The mainspring of a pocket watch sits in a brass drum, the barrel, that needs a lid. It must keep the spring in, guide the barrel on its arbor and come off for a new spring, with no screws.

From the barrel's axis: the drum's open end has a seat of 17.2 mm bore, 0.35 mm deep, above a ledge of 16.8 mm bore. The main plate passes 0.15 mm beyond the drum's rim. The steel arbor is 3.06 mm across where it passes through, with a 5.2 mm shoulder 0.4 mm below the rim. The barrel turns on it once in 5.3 hours, and the arbor turns inside it during winding.

The spring's outer end carries a cross-piece, 0.3 mm radially by 0.9 mm along the rim, centred 8.23 mm out. It reaches to 0.05 mm below the rim and must be held there, as it takes its share of 32 N mm. 300 a year.

Since screws are out, the cover holds by its edge. It is a brass disc 17.24 mm across, pressed into the 17.2 mm seat until it meets the ledge. At 0.35 mm thick it ends flush with the rim and takes nothing from the 0.15 mm to the plate.

The bore is 3.1 mm, which gives the arbor 0.04 mm of play, and brass runs well on steel. The inner face stands 0.05 mm from the arbor's shoulder, which is the barrel's end shake on that side. With the watch dial up, the barrel sinks by this much and the cover turns on the shoulder, under little more than the barrel's own weight. Dial down, the barrel shifts 0.05 mm the other way on the arbor, and the arbor 0.03 mm in its bearings, which still leaves 0.15 - 0.08 = 0.07 mm to the plate.

The spring's cross-piece needs a 1 mm opening at 8.23 mm radius. A round hole there would reach 8.73 mm, past the disc's edge at 8.62 mm, so I make it a slot that is open to the rim. The pull is 32 / 8.23 = 3.9 N, shared with the drum's floor, so the slot's side carries about 2 N. The disc is turned, slotted and tumbled.

The model, in FreeCAD:

```python
"""Barrel cover, drawn about the barrel's axis. The drum's rim lies at z = 1.95, and the main plate beyond it toward +z."""

import FreeCAD as App
import Part
from FreeCAD import Vector

TIGHT = 0.02
SHELF = -1.45
BARREL_Z = (SHELF, 1.95)
BARREL_WALL = 0.35
DRUM_R = 9
COVER_SEAT_R = 8.6
BARREL_HOLE = 3.1
BRACE_AT = (-8.23, 0)
BRACE_HOLE_D = 1

x, y = BRACE_AT
r = BRACE_HOLE_D / 2
p1 = Vector(-DRUM_R, y - r, BARREL_Z[0])
p2 = Vector(x, y - r, BARREL_Z[0])
p3 = Vector(x + r, y, BARREL_Z[0])
p4 = Vector(x, y + r, BARREL_Z[0])
p5 = Vector(-DRUM_R, y + r, BARREL_Z[0])
outline = Part.Wire([
    Part.LineSegment(p1, p2).toShape(),
    Part.Arc(p2, p3, p4).toShape(),
    Part.LineSegment(p4, p5).toShape(),
    Part.LineSegment(p5, p1).toShape(),
])
brace_slot = Part.Face(outline).extrude(Vector(0, 0, BARREL_Z[1] - BARREL_Z[0]))

base = Vector(0, 0, BARREL_Z[1] - BARREL_WALL)
cover = Part.makeCylinder(COVER_SEAT_R + TIGHT, BARREL_WALL, base)
cover = cover.cut(Part.makeCylinder(BARREL_HOLE / 2, BARREL_WALL, base))
cover = cover.cut(brace_slot)

result = cover
Part.show(result)
```
